- Body of a link in a parallelogram lifting arm; two identical links lie one above the other.
- Datum: one pivot axis. Round bosses, 101.6 mm in diameter and 160 mm long, are welded across its ends at 0 and 1,600 mm.
- On the upper link, side plates 76.2 mm apart are welded on from the pivot to 300 mm.
- The other link comes as near as 192 mm, axis to axis.
- Two hose clips need M6 threads underneath, at 400 and 1,250 mm.
- Upper link: 3.5 kN down at the far pivot with 17 kN tension. Either link: 23 kN along it at the steepest angle, and 1.8 kN m of twist.
- Its mass is lifted with every stroke.
- Indoors, dusty. 120 a year.

Twist rules out a flat bar or an open section. A box tube takes it in a closed wall: at 76.2 x 101.6 x 3.2 mm the shear is 1.8 kN m / (2 × 7,180 × 3.2) = 39 MPa.

The width fits between the side plates. The height works against bending, which is worst where those plates end. There 3.5 kN × 1.3 m over 31,000 mm³ gives 147 MPa, and the tension adds 16. That calls for S355. The tube leaves 90 mm to its neighbour at the steepest angle.

It is sawn, then coped at both ends to the bosses' radius. Tube and boss are equally high, so a full cope would run out to feather edges. I start the tube 22 mm from each pivot, which leaves blunt lips about 5 mm high to weld.

The wall is too thin to tap, so the clips get 9 mm holes for rivet nuts.

The part in OpenSCAD (millimetres):

```openscad
// Link tube. Coped to a boss at each end; the origin is one pivot. The upper link's two clip holes stay open as vents.

$fn = 192;

LINK_LENGTH = 1600;
TUBE_HEIGHT = 101.6;
TUBE_WIDTH = 76.2;
TUBE_WALL = 3.2;
COPE_START = 22;
BOSS_D = 101.6;
RIVET_HOLE = 9;
eps = 0.01;

module rounded_rectangle(width, height, radius) {
    offset(r = radius)
        square([width - 2 * radius, height - 2 * radius], center = true);
}

module box_section(width, height, wall) {
    difference() {
        rounded_rectangle(width, height, 2 * wall);
        rounded_rectangle(width - 2 * wall, height - 2 * wall, wall);
    }
}

LINK_CLIP_X = [400, 1250];

difference() {
    translate([COPE_START, 0, 0])
        rotate([90, 0, 90])
            linear_extrude(LINK_LENGTH - 2 * COPE_START)
                box_section(TUBE_WIDTH, TUBE_HEIGHT, TUBE_WALL);

    for (x = [0, LINK_LENGTH])
        translate([x, 0, 0])
            rotate([90, 0, 0])
                cylinder(d = BOSS_D, h = 2 * TUBE_WIDTH, center = true);

    for (x = LINK_CLIP_X)
        translate([x, 0, -TUBE_HEIGHT / 2 - eps])
            cylinder(d = RIVET_HOLE, h = TUBE_WALL + 2 * eps);
}
```
